Please design the contact that grips one phase blade of a plug-in electricity meter. The product has six, so 120,000 a year.

Datum: the centre of the contact's seat on a flat copper link, 19 wide. An M5 screw clamps it there. The blade is 2.4 thick and 19 wide, comes straight down on the centre, and may arrive slightly off line or twisted. The mouth must be 37 above the link. In the tightest places, insulating film stands 10 from the centre on either side, facing the blade's flat sides.

It carries 200 A at up to 600 V and must hold the blade with 20 N, greased, after years of warm service. A separate steel spring, 16 wide, is clamped by the same screw inside the contact and can press outward-lying parts toward the blade; the contact only has to be flexible enough to follow it.

With a steel spring supplying the pressure, the contact can be chosen for conductivity: half-hard copper ETP, 1.5 thick, tinned against corrosion. At 120,000 a year it is formed round a mandrel on a multi-slide.

The strip makes a U, 17.8 across, which fits between the films with 1.1 a side. Each wall rolls over at the top and comes back down as a 14 long leaf. The rolls, 8 wide, lead in a blade that arrives off line. The leaves are formed 1.8 apart, so a 2.4 blade bends each only 0.3 from its free shape, and the spring bears on their backs.

A 1.5 slit, 20 deep, splits each side into two fingers. A twisted blade then still touches both.

The narrowest path is at the slit: 2 x 17.5 x 1.5 = 52.5 mm², or 3.8 A/mm² at 200 A. The foot is flat on the link round a 5.5 hole, so the screw presses the current joint directly.

The part in build123d (millimetres):

```python
"""Jaw."""

from build123d import *

M5_CLEAR = 5.5
JAW_W, JAW_T, JAW_H, JAW_GAP, JAW_ROLL, LEAF, SLIT, SLIT_L = 19, 1.5, 37, 1.8, 8, 14, 1.5, 20
UP = (Align.CENTER, Align.CENTER, Align.MIN)
JAW_RUN = [JAW_GAP / 2 + JAW_ROLL - 2 * JAW_T, (90, JAW_T), JAW_H - 2 * JAW_T - JAW_ROLL / 2, (180, JAW_ROLL / 2 - JAW_T), LEAF]


def strip(run, t, start, heading=0):
    """The section of a strip whose middle line follows a run."""
    with BuildSketch() as section:
        with BuildLine():
            at, way = Vector(start), Vector(1, 0).rotate(Axis.Z, heading)
            for step in run:
                edge = JernArc(at, way, step[1] + t / 2, step[0]) if isinstance(step, tuple) else Line(at, at + way * step)
                at, way = edge @ 1, edge % 1
        trace(line_width=t)
    return section.sketch


def both_ways(run, t):
    """A section that runs to the right and to the left from the origin, its underside on the X axis."""
    with BuildSketch() as section:
        add(strip(run, t, (0, t / 2)))
        add(strip([(-s[0], s[1]) if isinstance(s, tuple) else s for s in run], t, (0, t / 2), 180))
    return section.sketch


with BuildPart() as jaw:
    with BuildSketch(Plane.XZ):
        add(both_ways(JAW_RUN, JAW_T))
    extrude(amount=JAW_W / 2, both=True)
    with Locations((0, 0, JAW_H)):
        Box(3 * JAW_ROLL, SLIT, 2 * SLIT_L, mode=Mode.SUBTRACT)
    Cylinder(M5_CLEAR / 2, JAW_T, align=UP, mode=Mode.SUBTRACT)

result = jaw.part
```
